- Fixes a wooden grip plate to the brass side plate of a folding knife.
- Through the joint, from outside: 2.8 mm of wood, then 0.8 mm of brass. Both are drilled to suit this part.
- A blade sweeps across the inner brass face with about 0.02 mm to spare, so nothing may stand out there. The outer end must be flush for the hand.
- Load: only handling and the wood's movement with damp; the knife's cutting and spring forces take another path.
- Must survive sweat and washing, and be sanded and polished together with the wood.
- Four to a knife, 80,000 a year.

With a blade passing so close inside, the fastener has to end within 0.8 mm of brass. A screw would find hardly any thread there, so this is a rivet with a sunk head at each end.

The set rivet is 3.6 mm long, exactly the wood plus the brass. Its shank is 1.6 mm, ample for a joint that carries only handling loads. Both heads are 2.4 mm across at 90° and so 0.4 mm deep. That is half of the brass, and leaves a 0.4 mm land under the inner head.

Nickel silver wire is soft enough to set cold without splitting the wood, does not rust, and polishes bright. At 80,000 a year the first head is cold formed on a heading machine. The second is set in the countersink at assembly and finished flush.

The part in CadQuery (millimetres):

```python
"""Scale rivet."""

from math import radians, tan
import cadquery as cq

COVER_T = 2.8  # the wooden grip plate, or scale
LINER_T = 0.8
SIDE_T = COVER_T + LINER_T
RIVET_D, RIVET_HEAD_ANGLE = 1.6, 90
HEAD_D = 2.4


def countersunk_head(d, head_d, angle):
    return [(0, 0), (head_d / 2, 0), (d / 2, (head_d - d) / 2 / tan(radians(angle / 2)))]


head = countersunk_head(RIVET_D, HEAD_D, RIVET_HEAD_ANGLE)
length = SIDE_T

result = (
    cq.Workplane("XZ")
    .polyline(head + [(r, length - z) for r, z in reversed(head)])
    .close()
    .revolve(360, (0, 0, 0), (0, 1, 0))
)
```
